Standard spray nozzles with a G1/8 stud, 10 mm long, have to be fitted to the lower end of a drone's drop rod, a 12.7 mm aluminium tube with an 8.7 mm bore. This part makes the connection, on one axis, with the tube bonded in from above. The nozzle seals with an O-ring against a flat face round its stud and needs that face 16 mm across. Liquid passes at up to 3.5 bar. Users change nozzles by hand tool in the field, and the rod's end may brush the crop. The liquid is crop spray, sometimes corrosive. Quantity: 8,000 a year.

The O-ring only seals if its face is square to the thread, so I turn the part and cut face and thread in one chucking. Bar of 6061 aluminium matches the rod, and anodising protects it from the spray.

The outside is 17 mm across; with a 0.5 mm chamfer this leaves exactly the 16 mm face that the nozzle needs. The G1/8 thread runs 14 mm deep, so the 10 mm stud never reaches the rod. Above it, a socket 12.8 mm wide and 12 mm deep takes the tube, with a shoulder as its stop. The part is 26 mm long in all.

Pressure pushes the foot off the rod with 0.35 x 127 mm² = 44 N. The glue covers 479 mm², so it sees only 0.1 MPa and has plenty left for knocks.

A foot that is round all over would give a spanner no hold, and the rod hangs on a soft silicone link that twists when a nozzle is turned. So I mill two flats before anodising, 15 mm across and 9 mm high, that start 3 mm above the sealing face. They leave that face whole and 2.6 mm of wall round the thread. A spanner on them takes the torque of changing a nozzle, which then reaches neither the glue nor the link.

The model, in CadQuery:

```python
"""Rod foot. The nozzle's port: G1/8 to ISO 1179-1, with a turned face 16 across for its O-ring."""

import cadquery as cq

INCH = 25.4
LEAD_IN = 0.5
HEAD_D = 17
HEAD_SEAT = 12
ROD_D = 0.5 * INCH
ROD_FOOT = 14  # from the rod's end to the face that the nozzle seals on
NOZZLE_THREAD = 9.73
FLATS, FLATS_FROM, FLATS_H = 15, 3, 9  # for a spanner: size across, distance from the sealing face, height

top = ROD_FOOT + HEAD_SEAT
flats = (
    cq.Workplane("XY", origin=(0, 0, FLATS_FROM))
    .pushPoints([(0, side * (FLATS + HEAD_D) / 2) for side in (1, -1)])
    .rect(HEAD_D, HEAD_D)
    .extrude(FLATS_H)
)
result = (
    cq.Workplane("XY")
    .circle(HEAD_D / 2)
    .extrude(top)
    .faces("<Z or >Z")
    .edges()
    .chamfer(LEAD_IN)
    .cut(cq.Workplane("XY").circle(NOZZLE_THREAD / 2).extrude(top))
    .cut(cq.Workplane("XY", origin=(0, 0, ROD_FOOT)).circle(ROD_D / 2 + 0.05).extrude(HEAD_SEAT))
    .cut(flats)
)
```
